- Covers a 24 V terminal strip that hangs under a crossbar, at hand height on the operator's side.
- Datum: the bar's underside z = 0, its front edge y = 0 (y runs rearwards), x = 0 the strip's middle.
- Strip: x = ±38, y = 12 to 30, 14 deep. Three plugs stick out forwards to y = 4; their cables turn there and leave to both sides.
- Threads in the bar: M4 at (−35, 50) and (27, 50).
- A sheet tray lies above, in front of the bar, its underside at z = 10.5.
- A grip pin, 8 mm thick and 70 long with an M5 stud, mounts on the front at x = 0, z = 1.5, and takes light hand pulls.
- Technicians remove the cover to unplug. 100 a year.

Cables have to leave at both ends, so a trough with open ends is enough. I fold it from 2 mm steel: front wall, floor, rear wall and a foot that screws against the bar. It is 100 mm long, so it reaches past the strip at both ends.

The front wall stands 27 mm ahead of the plugs, which gives the cables room to turn. It rises past the bar to within 1 mm of the tray, so no finger gets in from above, and that height also gives the grip pin its place. The floor leaves 4.5 mm under the strip.

Both screws sit on the rear foot and go in from below; with two out, the cover drops away and the plugs are free. Two millimetres suits the grip, which bears on large washers on both sides of the wall. All holes are laser-cut, and the part is tumbled and powder-coated black.

The part in build123d (millimetres):

```python
"""Terminal cover. Here the bar's underside is at z = -59.5 and its front edge at y = -17; x is as in the brief."""

from build123d import *

X, Y, Z = Vector(1, 0, 0), Vector(0, 1, 0), Vector(0, 0, 1)
DOWN = (Align.CENTER, Align.CENTER, Align.MAX)
CLEAR = {2.5: 2.7, 3: 3.4, 4: 4.5, 5: 5.5, 6: 6.6}
SHEET = 2
TRAY_BOTTOM = -49
SHELL = 1.5
BAR_TOP = TRAY_BOTTOM + SHELL
BAR_THICK = 12
BAR_UNDER = BAR_TOP - BAR_THICK
TERMINAL_COVER_X, TERMINAL_COVER_Y, TERMINAL_COVER_Z = (-54, 46), (-42, 22), -80
TERMINAL_COVER_HOLES = [(-35, 33), (27, 33)]
LONG_GRIP_AT = (0, -58)


def level(points, z):
    return [(x, y, z) for x, y in points]


def facing(point, out):
    """A place whose z points along out."""
    return Plane(point, x_dir=Y if abs(Vector(out).X) > 0.5 else X, z_dir=out).location


def drill(d, mouths, out, depth):
    with Locations(*[facing(p, out) for p in mouths]):
        Cylinder(d / 2, depth, align=DOWN, mode=Mode.SUBTRACT)


def outline(corners):
    """A face through corners (u, v) or (u, v, radius)."""
    points = [c[:2] for c in corners]
    turn = sum(a[0] * b[1] - a[1] * b[0] for a, b in zip(points, points[1:] + points[:1]))
    with BuildSketch() as face:
        Polygon(*(points if turn > 0 else points[::-1]), align=None)
        for corner in corners:
            if len(corner) == 3:
                fillet(face.vertices().sort_by_distance((*corner[:2], 0))[0], corner[2])
    return face.sketch


def folded(points, thick, radii=None):
    """The section of a folded sheet: one face runs through points, and the metal lies to its left."""
    points = [Vector(p) for p in points]
    runs = [(b - a).normalized() for a, b in zip(points, points[1:])]
    near, far = [], []
    for k, p in enumerate(points):
        before, after = runs[max(k - 1, 0)], runs[min(k, len(runs) - 1)]
        q = p + Z.cross(before + after) * (thick / (1 + before.dot(after)))
        if k in (0, len(runs)):
            near.append((p.X, p.Y))
            far.append((q.X, q.Y))
        else:
            radius, left = radii[k - 1] if radii else thick, before.cross(after).Z > 0
            near.append((p.X, p.Y, radius + thick * left))
            far.append((q.X, q.Y, radius + thick * (not left)))
    return outline(near + far[::-1])


(x0, x1), (front, back), foot = TERMINAL_COVER_X, TERMINAL_COVER_Y, BAR_UNDER - SHEET
with BuildPart() as cover:
    with BuildSketch(Plane.YZ.offset(x0)):
        add(folded([(front, TRAY_BOTTOM - 1), (front, TERMINAL_COVER_Z), (back, TERMINAL_COVER_Z), (back, foot), (back + 19, foot)], SHEET))
    extrude(amount=x1 - x0)
    drill(CLEAR[4], level(TERMINAL_COVER_HOLES, BAR_UNDER), Z, SHEET)
    drill(CLEAR[5], [(LONG_GRIP_AT[0], front, LONG_GRIP_AT[1])], -Y, SHEET)

result = cover.part
```
